A machine base has a hollow side profile and, in front of it, a thin-walled nose with the control buttons. This piece joins the side's front end to the sheet cap that closes the nose's right end.

- Datum: the side's outer face, front end and underside; x inward, y forward, z up.
- Side: two M4 screw ports open forward at x 7, z 45 and 80.
- Cap: 1.52 mm sheet lying on the plane x 0, with M3 holes 7.9 mm forward of the side's end, at z 35, 91 and 105.
- The nose's inner top face is at z 111; nothing may touch it.
- Load: hands pressing the buttons and the stop.
- Indoors, occasional splashes.
- 300 a year.

The screws run in two directions at right angles, so a solid block is simpler than a bent bracket: one face seats on the side, the next takes the cap. I saw it from 19.05 × 15.875 mm 6061 flat bar and drill it in a jig.

The length is 84.5 mm, from z 26 to 110.5. That leaves 9 mm below the lowest cap hole and stops 0.5 mm under the nose's top.

Two M4 × 25 screws pass through the 15.875 mm depth and take about 9 mm of thread in the ports. The three M3 threads are blind from the outer face, on the middle of the block's depth. They lie at least 10 mm in height from the M4 holes, centre to centre, so the crossing holes never meet. Clear anodising deals with the splashes.

CAD program (build123d, mm):

```python
"""Right corner block.

The solid's origin is the brief's x 0, y 0, z 26; here x points outward, y rearward and z up.
Heights in the constants count from 20 mm below the side's underside.
"""

from dataclasses import dataclass, replace
from functools import cache
from build123d import *

SHEET = 1.52
CAP, PAN, BUTTON, SUNK = "ISO4762", "ISO7045", "ISO7380", "ISO10642"
DRAIN_D = 13.16
PITCH = {3: 0.5, 4: 0.7, 5: 0.8, 6: 1, DRAIN_D: 1.337}
CLEARANCE = {3: 3.4, 4: 4.5, 5: 5.5, 6: 6.6}
COUNTERBORE = {3: 6.2, 4: 7.6, 5: 9.5}
HEADS = {(CAP, 3): (5.5, 3, 2.5), (CAP, 4): (7, 4, 3), (CAP, 5): (8.5, 5, 4), (CAP, 6): (10, 6, 5),  # across, high, key
         (PAN, 3): (5.6, 2.4, 3), (PAN, 4): (8, 3.1, 4.4), (BUTTON, 3): (5.7, 1.65, 2), (BUTTON, 4): (7.6, 2.2, 2.5),
         (SUNK, 3): (6.72, 1.86, 2), (SUNK, 4): (8.96, 2.48, 2.5), (SUNK, 5): (11.2, 3.1, 3)}
BASE_HALF = 171.5
NOSE_D = 60
SIDE_PORT_X, SIDE_PORT_Z = 7, (65, 100)
NOSE_PORT, FRONT_PORT = (6, 85), (17.5, 25.5)
CORNER_W, CORNER_D, CORNER_Z, CORNER_SCREW_Z = 19.05, 15.875, (46, 130.5), (55, 111, 125)  # the blocks that take the end caps' screws
UP = (0, 0, 1)
FRONT = (0, -1, 0)
BOTH = (1, -1)


def spot(x, y, z, way=UP, along=None):
    """A place whose z points the given way."""
    return Plane((x, y, z), x_dir=along, z_dir=way).location


CORNER_AT = [Pos(s * BASE_HALF, NOSE_D, CORNER_Z[0]) for s in BOTH]


@dataclass(frozen=True)
class Screws:
    """Like screws. A place lies under a head (on top of a countersunk one) and points out of it; grip is what the screw passes before its thread."""
    kind: str
    d: int
    length: float
    grip: float
    places: list

    def at(self, *frames):
        return replace(self, places=[frame * place for frame in frames for place in self.places])

    def within(self, frame):
        """The same screws in the frame of a piece."""
        return self.at(frame.inverse())

    def half(self, k):
        """The first or the second half of them."""
        count = len(self.places) // 2
        return replace(self, places=self.places[k * count:(k + 1) * count])


CORNER_SCREWS = Screws(CAP, 4, 25, CORNER_D, [spot(s * (BASE_HALF - SIDE_PORT_X), NOSE_D - CORNER_D, z, FRONT) for s in BOTH for z in SIDE_PORT_Z])
END_CAP_SCREWS = Screws(BUTTON, 3, 8, SHEET, [spot(s * (BASE_HALF + SHEET), y, z, (s, 0, 0)) for s in BOTH for y, z in (NOSE_PORT, FRONT_PORT, *[(NOSE_D - CORNER_D / 2, z) for z in CORNER_SCREW_Z])])


def block(x, y, z, mode=Mode.ADD):
    """A box between two values on each axis; one number is a width about the middle."""
    spans = [v if isinstance(v, tuple) else (-v / 2, v / 2) for v in (x, y, z)]
    with Locations(tuple((a + b) / 2 for a, b in spans)):
        Box(*(abs(b - a) for a, b in spans), mode=mode)


def rod(d, z0, z1, mode=Mode.ADD):
    with Locations((0, 0, (z0 + z1) / 2)):
        Cylinder(d / 2, abs(z1 - z0), mode=mode)


def bore(places, d, z0, z1):
    with Locations(*places):
        rod(d, z0, z1, Mode.SUBTRACT)


def funnel(places, wide, narrow, z, deep):
    """A countersink, a lead-in or a drill's point, from z down."""
    with Locations(*places), Locations((0, 0, z - deep / 2)):
        Cone(narrow / 2, wide / 2, deep, mode=Mode.SUBTRACT)


def blind(places, d, z0, z1):
    bore(places, d, z0, z1)
    funnel(places, d, 0, z1, 0.3 * d)


def clear(screws, sink=0):
    """Clearance holes, countersunk for such heads, or counterbored up through sink."""
    bore(screws.places, CLEARANCE[screws.d], 0, -screws.grip)
    if screws.kind == SUNK:
        head = HEADS[SUNK, screws.d][0]
        funnel(screws.places, head, CLEARANCE[screws.d], 0, (head - CLEARANCE[screws.d]) / 2)
    if sink:
        bore(screws.places, COUNTERBORE[screws.d], 0, sink)


def tap(screws, through=0):
    """Threads through a wall of that thickness; or blind, 2 pitches past the tip and drilled 3 more."""
    pitch = PITCH[screws.d]
    end = -screws.grip - through if through else -screws.length - 2 * pitch
    bore(screws.places, screws.d, -screws.grip, end)
    if not through:
        blind(screws.places, screws.d - pitch, end, end - 3 * pitch)


@cache
def make_right_corner_block():
    with BuildPart() as corner:
        block((-CORNER_W, 0), (-CORNER_D, 0), (0, CORNER_Z[1] - CORNER_Z[0]))
        clear(CORNER_SCREWS.within(CORNER_AT[0]))
        tap(END_CAP_SCREWS.within(CORNER_AT[0]))
    return corner.part


result = make_right_corner_block()
```
